This seal sits under the roof of a screw cap and closes a glass flask against its own liquid, about 0.02 bar when upside down.

Measured from the roof: the cap's round seat is 29.2 mm across and 3 mm deep, with a half-round groove of 0.5 mm radius in its corner. With the cap tight, the glass rim stands 2.5 mm from the roof. Only the seal stops the cap there: cap and glass would meet about 2 mm further on. The rim is a ring, 22 mm inside and 28 mm outside, with edges rounded to 1.2 mm, and it may be slightly uneven. It slides on the seal as the cap turns, and hard tightening presses them together with up to 770 N.

The seal goes in through the cap's thread, whose crests are 29.45 to 29.85 mm. It must stay put when the cap is opened, come out by hand, and keep the sample off the cap. Expect steam at 121 °C, ethanol and dilute bleach. We need 30,000 a year.

Silicone stays elastic through steam at 121 °C and bears ethanol and dilute bleach. A flat disc needs no mould: it is cut from cured sheet on a steel-rule die.

The seat's depth settles the thickness: a 3 mm sheet fills it up to the thread. A 2.5 mm sheet would be squeezed too, as the cap would just turn further, but it has less to give. At 3 mm the rim sinks in by 0.5 mm, or 17%, enough to follow an uneven rim; harder tightening sinks it deeper. The rounded glass then bears on a band about 2.5 mm wide.

I cut it at 29.8 mm, 0.6 mm over the seat. That 2% holds it in place without glue, and it is soft enough to push past the thread crests and to pick out again. The groove in the seat's corner takes the square cut edge, so the disc can lie flat.

It is a full disc, not a ring, so that liquid meets only silicone under the roof. The pull-out force, and wear under 770 N, are to be tested.

The part in build123d (millimetres):

```python
"""Gasket."""

from build123d import *

GASKET_D, GASKET_T = 29.8, 3  # pressed into the cap's seat, which is 2% smaller

with BuildPart() as gasket:
    with BuildSketch():
        Circle(GASKET_D / 2)
    extrude(amount=GASKET_T)

result = gasket.part
```
